The head of a camera crane is kept level by a worm drive in the boom's tip. This is the worm's partner; it carries the hanging head and swings 60° each way. The datum is its axis.

- Worm: hardened-and-tempered steel, single start, normal module 2.5, pitch diameter 35 mm, 54 mm long, axis 125.3 mm above the datum. It turns 86 times for one turn of the wheel.
- Axle: 30 mm seat, with a 54 mm flange and four M5 screws on a 42 mm circle, from one side.
- Head plate: flat, 204 mm long and 44 mm wide at its ends, as close under the axis as possible; four M8 screws from below, 45 and 80 mm to each side. Head and camera weigh 58 kg.
- Side walls stand 46.5 mm to each side.
- Torque: 135 N m lasting, 300 N m peak. Backlash about 0.04 mm.
- Greased, indoors; 12 a year.

A swing of 60° each way never uses the lower teeth, so the wheel is cut off flat 30 mm below its axis. The head plate bolts straight to that flat through four M8 threads 18 mm deep. The teeth left reach about 105° to each side of the top, well past the 75° that the swing and the worm's length need.

Phosphor bronze runs well against a steel worm. Peak force at the 107.8 mm pitch radius is 300 / 0.1078 = 2.8 kN. On one tooth 22 mm wide that is about 115 MPa in bending; under lasting torque it is about 52 MPa. Both figures need the whole width to bear.

The blank is milled from plate with two windows, which save weight and leave a rim and a 14 mm middle spoke. The teeth are cut to a throat, by a hob of the worm's own 35 mm pitch diameter and 4.1° lead angle, fed straight in to 125.3 mm between the axes. Lapping with its own worm beds the teeth in and brings the backlash to 0.04 mm.

The throat lets the whole width bear. The round worm would touch a straight tooth only in the middle, and lapping 0.04 mm deep would widen that to a band of about 4 mm. The surface pressure there would be about 720 MPa at peak and 480 MPa under lasting torque; phosphor bronze bears about 400 MPa. With the throat, the gaps are 5.6 mm deep in the middle and 2.5 mm at the sides, where the worm still reaches 1.7 mm into them. Over the full 22 mm the pressure is about 310 and 210 MPa.

A throat bears evenly only while it stands over its worm. The axle's designer is asked to shim the axle's end play, so that the wheel's middle stays within 0.05 mm of the worm's axis.

The part in FreeCAD (millimetres):

```python
"""Half worm wheel. Its teeth are cut to a throat by a hob of the worm's own size, fed straight in"""

import math
import FreeCAD as App
import Part
from FreeCAD import Vector

PITCH = {3: 0.5, 4: 0.7, 5: 0.8, 6: 1, 8: 1.25, 10: 1.5, 12: 1.75, 16: 2, 24: 2}  # M24 is fine
CORE = {3: 2.5, 4: 3.3, 5: 4.2, 6: 5, 8: 6.8, 10: 8.5, 12: 10.2, 16: 14, 24: 22}
NORMAL_MODULE = 2.5
WHEEL_TEETH = 86
WORM_PD = 35
BACKLASH = 0.04
LEAD_ANGLE = math.degrees(math.asin(NORMAL_MODULE / WORM_PD))
WORM_MODULE = NORMAL_MODULE / math.cos(math.radians(LEAD_ANGLE))  # along the worm
WORM_V = (WORM_MODULE * WHEEL_TEETH + WORM_PD) / 2  # height of the worm's axis
WHEEL_W = 22
WHEEL_FLAT = 30
AXLE_SEAT = 30
X, Y, Z = Vector(1, 0, 0), Vector(0, 1, 0), Vector(0, 0, 1)


def polar(r, degrees):
    return r * math.cos(math.radians(degrees)), r * math.sin(math.radians(degrees))


def circle(pcd, count, start=0):
    return [polar(pcd / 2, start + 360 * k / count) for k in range(count)]


AXLE_FLANGE = circle(42, 4, 45)
WHEEL_SCREWS = (-80, -45, 45, 80)


def outline(*corners):
    """A polygon through corners (x, y, radius)."""
    points = [Vector(x, y, 0) for x, y, _ in corners]
    arcs = []
    for i, (_, _, radius) in enumerate(corners):
        corner = points[i]
        back = (points[i - 1] - corner).normalize()
        ahead = (points[(i + 1) % len(points)] - corner).normalize()
        half = back.getAngle(ahead) / 2
        reach = radius / math.tan(half)
        middle = corner + (back + ahead).normalize() * (radius / math.sin(half) - radius)
        arcs.append(Part.Arc(corner + back * reach, middle, corner + ahead * reach))
    edges = []
    for arc, following in zip(arcs, arcs[1:] + arcs[:1]):
        edges += [arc.toShape(), Part.LineSegment(arc.EndPoint, following.StartPoint).toShape()]
    return Part.Face(Part.Wire(edges))


def gap_outline(module, teeth, backlash):
    """The gap on +y between two involute teeth of 20 degrees; it goes on a little past their tips."""
    pitch_r, pressure = module * teeth / 2, math.radians(20)
    radii = [pitch_r + k * module for k in (-1.25, -0.6, 0, 0.6, 1.25)]
    rolls = [math.acos(min(1, pitch_r * math.cos(pressure) / r)) for r in radii]
    halves = [math.degrees((math.pi * module / 2 - backlash) / (2 * pitch_r) + math.tan(pressure) - pressure - math.tan(a) + a) for a in rolls]
    flank = [polar(r, 90 - 180 / teeth + h) for r, h in zip(radii, halves)]
    points = [Vector(x, y, 0) for x, y in flank + [(-x, y) for x, y in reversed(flank)]]
    return Part.Face(Part.makePolygon(points + points[:1]))


def bore(part, d, points, way, depth):
    return part.cut([Part.makeCylinder(d / 2, depth, p, way) for p in points])


def blind(part, d, points, way, depth):
    """A drilled hole that ends in the drill's point."""
    point = d / 2 / math.tan(math.radians(59))
    part = bore(part, d, points, way, depth)
    return part.cut([Part.makeCone(d / 2, 0, point, p + way * depth, way) for p in points])


def tap(part, m, points, way, depth):
    """A blind thread, with three pitches of core hole under it."""
    part = blind(part, CORE[m], points, way, depth + 3 * PITCH[m])
    return bore(part, m, points, way, depth)


def half_wheel_blank():
    bottom = Vector(0, 0, -WHEEL_W / 2)
    tip_r = WORM_MODULE * (WHEEL_TEETH + 2) / 2
    flat_x = math.sqrt(tip_r**2 - WHEEL_FLAT**2)
    right, left = Vector(flat_x, -WHEEL_FLAT, 0), Vector(-flat_x, -WHEEL_FLAT, 0)
    rim = Part.Arc(right, Vector(0, tip_r, 0), left).toShape()
    flat = Part.LineSegment(left, right).toShape()
    blank = Part.Face(Part.Wire([rim, flat])).translated(bottom).extrude(Z * WHEEL_W)
    for way in (-1, 1):
        window = outline((way * 36, 4, 7), (way * 90, 4, 7), (way * 74, 54, 30), (way * 44, 80, 30), (way * 7, 90, 7), (way * 7, 36, 7))
        blank = blank.cut(window.translated(bottom).extrude(Z * WHEEL_W))
    blank = bore(blank, AXLE_SEAT, [bottom], Z, WHEEL_W)
    blank = bore(blank, 5, [Vector(x, y, -WHEEL_W / 2) for x, y in AXLE_FLANGE], Z, WHEEL_W)
    return tap(blank, 8, [Vector(x, -WHEEL_FLAT, 0) for x in WHEEL_SCREWS], Y, 18)


# The throat: each gap is turned about the worm's axis, and leans by the lead angle. The hob's roll takes about 0.1 more at the sides.
worm_axis = Vector(0, WORM_V, 0)
gap = gap_outline(WORM_MODULE, WHEEL_TEETH, BACKLASH).rotated(worm_axis, X, -45).revolve(worm_axis, X, 90)
gap = gap.rotated(Vector(), Y, -LEAD_ANGLE)
gaps = [gap.rotated(Vector(), Z, 360 * k / WHEEL_TEETH) for k in range(-25, 26)]  # as far as the flat
wheel = half_wheel_blank().cut(gaps)

result = wheel
Part.show(result)
```
